- What it does: encloses the back half of a measuring head that rides along two rods.
- Datum: the plane of the rods, at the head's centre.
- Top and bottom plates face each other 150 apart. Each has a groove 3.5 wide and 3 deep; its outer edge runs 63.25 behind the datum and 78.25 to each side, with corners of radius 12.25.
- A front cover meets it at the datum plane.
- The rods, 16 mm, cross the head from side to side at heights ±37.5. A belt runs between them, up to 16.5 behind the datum.
- Inside, a sensor comes to 50 behind and 72 to the right.
- No load but handling. It should come off without tools once the top plate is lifted.
- Colour as the cabinet; 30 a year.

The two plates already offer grooves, so the cover needs no fastener: it stands 3 deep in the lower one and 2.5 deep in the upper, and is trapped when the top plate goes on. That makes it 155.5 high, in 3 mm sheet with 0.25 of play on either side. The grooves' floors are 156 apart, which leaves 0.5 of play in height: a cover of the full 156 would have none, and paint or a cut slightly over size would keep the top plate off its seat. The front cover stands in the same grooves, so I ask its designer to bring its top edge down by 0.5 as well.

Its plan is a simple U, 156 wide and about 63 deep, with two upright bends. I rout it flat from ABS, since a laser melts the edges of this plastic and frees hydrogen cyanide, then bend it hot over a form, and paint it. The cutter leaves its radius in inside corners, which harms nothing here. The bends have an inside radius of 9, three times the thickness, and follow the grooves' corners.

Rods and belt pass through both legs. A notch in each front edge, 98 high and reaching 20 behind the rods' plane, clears the rods by 3.5 above and below, and the belt by 3.5. As the notches are open at the edge, the cover draws off rearward over the beam. The edges stop 0.2 short of the middle, which leaves an even seam to the front cover.

The part in build123d (millimetres):

```python
"""Rear cover."""

from build123d import *

TROUGH_X = -57
TROUGH_W = 50
TROUGH_Z = 4
BOX_X = (-150, 65)
BOX_W = 160
BOX_H = 190
BOX_R = 14
BOX_PLATE = 20
BOX_IN = BOX_H / 2 - BOX_PLATE
CASE_T, CASE_INSET, CASE_SUNK, CASE_SEAM = 3, 2, 3, 0.4
CASE_PLAY = 0.5  # in height, under the upper groove's floor


def block(x, y, z, mode=Mode.ADD):
    with Locations((sum(x) / 2, sum(y) / 2, sum(z) / 2)):
        Box(abs(x[1] - x[0]), abs(y[1] - y[0]), abs(z[1] - z[0]), mode=mode)


def window(x, y, r, mode=Mode.ADD):
    """A rounded rectangle between limits, in a sketch."""
    with Locations((sum(x) / 2, sum(y) / 2)):
        RectangleRounded(abs(x[1] - x[0]), abs(y[1] - y[0]), r, mode=mode)


def both(v):
    return -v, v


def case_plan(inset, mode=Mode.ADD):
    window((BOX_X[0] + inset, BOX_X[1] - inset), both(BOX_W / 2 - inset), BOX_R - inset, mode)


CASE_NOTCH_Z, CASE_NOTCH_X = 49, 20
CASE_WIDE_X, CASE_WIDE_Z = TROUGH_X - TROUGH_W / 2 - 3, TROUGH_Z - 6
side = 1

with BuildPart() as cover:
    with BuildSketch():
        case_plan(CASE_INSET)
        case_plan(CASE_INSET + CASE_T, Mode.SUBTRACT)
    extrude(amount=BOX_IN + CASE_SUNK, both=True)
    block((side * CASE_SEAM / 2, side * BOX_H), both(BOX_W), (-BOX_H, BOX_IN + CASE_SUNK - CASE_PLAY), Mode.INTERSECT)
    block(both(CASE_NOTCH_X), both(BOX_W), both(CASE_NOTCH_Z), Mode.SUBTRACT)
    block((CASE_WIDE_X, 0), both(BOX_W), (CASE_WIDE_Z, CASE_NOTCH_Z), Mode.SUBTRACT)
    block((CASE_WIDE_X, 0), (0, BOX_W), (CASE_WIDE_Z, BOX_H), Mode.SUBTRACT)  # this cut and the one above lie ahead of the datum: they shape the front cover, and take nothing off this one

result = cover.part
```
